A slender mast passes through a robot's 3 mm deck, and three of these pieces, stacked against the deck's underside, deepen its socket by 6 mm. Below the deck the mast narrows from 10 mm to a tenon 8 mm wide, 2 mm thick and 6 mm long, whose shoulders must stop on the top piece. A throwing drive bends the mast with up to 0.18 N m across its 2 mm thickness. Measured from the mast's centre, two gearmotors stand 51.2 mm to the left and right and should be kept that far apart while they are fitted. Other hardware begins 7 mm ahead and 7 mm behind. The robot runs indoors, and a single one is built, so three pieces are needed.

Three layers fill the 6 mm tenon, so each is 2 mm thick. Beech is stiff, glues well to the mast and the next layer, and is laser-cut with its grain along the piece.

The bar is 10 mm wide, which leaves 2 mm to the hardware on each side. Its length of 102.1 mm fills the 102.4 mm between the gearmotors, so it also works as their spacer.

The mortise in the middle is 2.15 x 8.15 mm. The play of 0.15 mm leaves room for a film of epoxy. Over the socket's 9 mm it lets the mast lean by up to 0.15/9, about 1°, so the mast is held square to the deck until the epoxy has set. It is narrower than the mast's 10 mm, so the shoulders land on about 0.9 mm of wood at each end. With the deck the socket is 9 mm deep, and the mast's 180 N mm becomes a pair of forces of about 180/6 = 30 N. Beside the mortise 3.9 mm of wood remains to take them.

The part in build123d (millimetres):

```python
"""Mast stiffener."""

from build123d import *

STICK_W = 10
STICK_T = 2
PLAY = 0.3  # of the bar's length between the gearmotors
TT_T = 18.8
DECK_W = 140
TENON_W = 8
STIFFENER_L = DECK_W - 2 * TT_T - PLAY  # spaces the front gearmotors
MAST_PLAY = 0.15


def stiffener(mortises, play):
    """A stick that lies across the deck's underside and deepens its mortises."""
    with BuildSketch() as outline:
        Rectangle(STICK_W, STIFFENER_L)
        with Locations(*mortises):
            Rectangle(STICK_T + play, TENON_W + play, mode=Mode.SUBTRACT)
    return outline.sketch


with BuildPart() as bar:
    extrude(stiffener([(0, 0)], MAST_PLAY), amount=STICK_T)

result = bar.part
```
